At each end of a robot's floor track a stop holds the polyurethane buffer that catches a runaway carriage, with about 20 kN at half squeeze. The carriage with its arm and load has about 1,050 kg, runs at up to 1.9 m/s and is driven with up to 8.4 kN. Take the rail ends and the rails' top faces as datum. Four M16 threads lie 50 and 150 mm inside the end, 208 mm to either side of the middle. The buffer is 128 mm long and stands on a foot 48 mm across, with an M16 stud 24 mm long; its seat is 92 mm beyond the end and 42 mm up. The carriage's striking block, 268 mm wide, runs in past the bolts before it touches the buffer. On one side a sheet cover passes 42 mm above the rail, over the bolts. We need 600 a year, for a dusty hall.

Because the striking block comes in between the bolts, the stop becomes a U. Its legs lie on the rails, 344 mm apart, and its bridge stands beyond the rail ends with an ear for the buffer. Ductile iron, sand cast, gives the curved bridge and the ear in one piece and stands a shock.

The bridge is 80 mm deep along the track and 30 mm high, with its outer face 168 mm beyond the rail ends. The ear rises out of its top 75 mm from the middle. Half the force, 10 kN, acts 133 mm from that edge, which would bend a bridge 52 mm deep there with about 110 MPa, its draft and rounded edges counted. The inner corners have a 50 mm radius.

Those 52 mm would not be enough for a runaway at full speed. It brings 1.9 kJ, and up to half squeeze the buffer takes only 20 kN x 64 mm / 2 = 0.64 kJ. The rest raises the force to about 60 kN, even with the drive cut, and the stress in such a bridge to 330 MPa; ductile iron may yield at 250 MPa. At 80 mm, 60 kN bend it with about 135 MPa. The buffer must take the 1.9 kJ and the drive's push with no more than 60 kN, and the present one cannot. At a mean of 40 kN beyond half squeeze it would have to give 121 mm of its 128: 0.64 kJ + 40 kN x 57 mm = 1.9 kJ + 8.4 kN x 121 mm. It must give way to one about 220 mm long, which we ask of the buffer's designer: on the same foot and stud, thick enough not to bow, with 20 kN at half squeeze and 60 kN at three quarters. Over those 165 mm it takes 20 kN x 110 mm / 2 + 40 kN x 55 mm = 3.3 kJ, which covers the 1.9 kJ and the drive's 1.4 kJ. The carriage's travel ends at least 139 mm before the present buffer, so there is room for 92 mm more.

The legs end 32 mm above the rails. The bolt seats are spot faced down to 22 mm, so a 16 mm screw head ends at 38 mm, under the cover. Only four round feet are machined below, which spares facing the whole U. The ear takes an M16 thread 28 mm deep for the 24 mm stud.

On the raw casting the buffer would not lie flat. Its foot reaches down to 18 mm above the rails, and there the bridge stands up to 2.6 mm in front of the seat. A spot face of 52 mm round the stud takes the bridge back to the plane of the seat. The ear is cast 2 mm proud, so that the same cut cleans the whole seat.

The part in FreeCAD (millimetres):

```python
"""End stop. A U that lies on both rails, with an ear for the buffer."""

import math
import FreeCAD as App
import Part
from FreeCAD import Vector

UP = Vector(0, 0, 1)
DOWN = Vector(0, 0, -1)
SIDES = (-1, 1)
DRAFT = 1.3  # of the buffer's seat, degrees; the U has 3 and its feet 10
STOCK = 3  # reach of the cut that faces the feet; the casting leaves 2 there for it
STOP_BOLTS = (50, 150)
STOP_BOLT_Y = 208
STOP_SEAT = 22
BUFFER_Z = 42
BUFFER_X = 92


def boss(at, way, d, length, draft=0):
    """A round boss or bore from a point; with draft it narrows away from there."""
    if draft:
        return Part.makeCone(d / 2, d / 2 - length * math.tan(math.radians(draft)), length, at, way)
    return Part.makeCylinder(d / 2, length, at, way)


def outline(points, z):
    """A wire at height z through square corners (x, y, radius)."""
    corners = [Vector(x, y, z) for x, y, r in points]
    arcs = []
    for i, corner in enumerate(corners):
        r = points[i][2]
        back = (corners[i - 1] - corner).normalize()
        on = (corners[(i + 1) % len(corners)] - corner).normalize()
        middle = corner + (back + on) * (r * (1 - math.sqrt(0.5)))
        arcs.append((corner + back * r, middle, corner + on * r))
    edges = []
    for i, arc in enumerate(arcs):
        edges.append(Part.Arc(*arc).toShape())
        edges.append(Part.LineSegment(arc[2], arcs[(i + 1) % len(arcs)][0]).toShape())
    return Part.Wire(edges)


def rectangle(x0, x1, y0, y1, z, radius):
    return outline([(x0, y0, radius), (x1, y0, radius), (x1, y1, radius), (x0, y1, radius)], z)


def half(z, inset=0):
    """The outline of the U, drawn in by its draft."""
    i = inset
    return outline([(-195 + i, 172 + i, 10 - i), (88 + i, 172 + i, 50 + i),
                    (88 + i, -172 - i, 50 + i), (-195 + i, -172 - i, 10 - i),
                    (-195 + i, -245 + i, 10 - i), (168 - i, -245 + i, 115 - i),
                    (168 - i, 245 - i, 115 - i), (-195 + i, 245 - i, 10 - i)], z)


STOP_SPOTS = [Vector(-x, s * STOP_BOLT_Y, 0) for x in STOP_BOLTS for s in SIDES]
STOP_PINS = [Vector(-sum(STOP_BOLTS) / 2, s * STOP_BOLT_Y, 32) for s in SIDES]
BUFFER_SEAT = Vector(BUFFER_X, 0, BUFFER_Z)
SEAT_OUT = Vector(-1, 0, math.tan(math.radians(DRAFT)))
SEAT_IN = SEAT_OUT * -1


def end_stop_casting():
    stop = Part.makeLoft([half(2), half(32, 30 * math.tan(math.radians(3)))], True, True)
    stop = stop.makeFillet(6, [e for e in stop.Edges if e.BoundBox.ZMin > 31.9])
    ear = ((10, 105, 165), (34, 72, 164), (58, 48, 162), (78, 36, 160), (88, 22, 154))  # height, half width, back; its front has 2 for the spot face
    sections = [rectangle(BUFFER_X - 2 + (z - BUFFER_Z) * math.tan(math.radians(DRAFT)), back, -w, w, z, 8)
                for z, w, back in ear]
    stop = stop.fuse(Part.makeLoft(sections, True, False, False, 8)).removeSplitter()
    feet = [boss(p + UP * 2, DOWN, 46, 4, draft=10) for p in STOP_SPOTS]
    return stop.fuse(feet).removeSplitter()


holes = [boss(p, DOWN, 9, 30) for p in STOP_PINS]  # hold the casting on the mill
for p in STOP_SPOTS:
    seat = p + UP * STOP_SEAT
    holes.append(boss(p, DOWN, 50, STOCK))  # feet
    holes.append(boss(seat, UP, 26, 12))  # bolt heads
    holes.append(boss(seat, DOWN, 17.5, STOP_SEAT))  # bolts
holes.append(boss(BUFFER_SEAT, SEAT_OUT, 52, 4))  # the bridge stands before it, under the buffer's foot
# buffer stud, M16 with a pitch of 2: thread and tap drill
holes.append(boss(BUFFER_SEAT, SEAT_IN, 16, 28))
holes.append(boss(BUFFER_SEAT, SEAT_IN, 14, 28 + 2 * 2))

stop = end_stop_casting()
for hole in holes:
    stop = stop.cut(hole)

result = stop.removeSplitter()
Part.show(result)
```
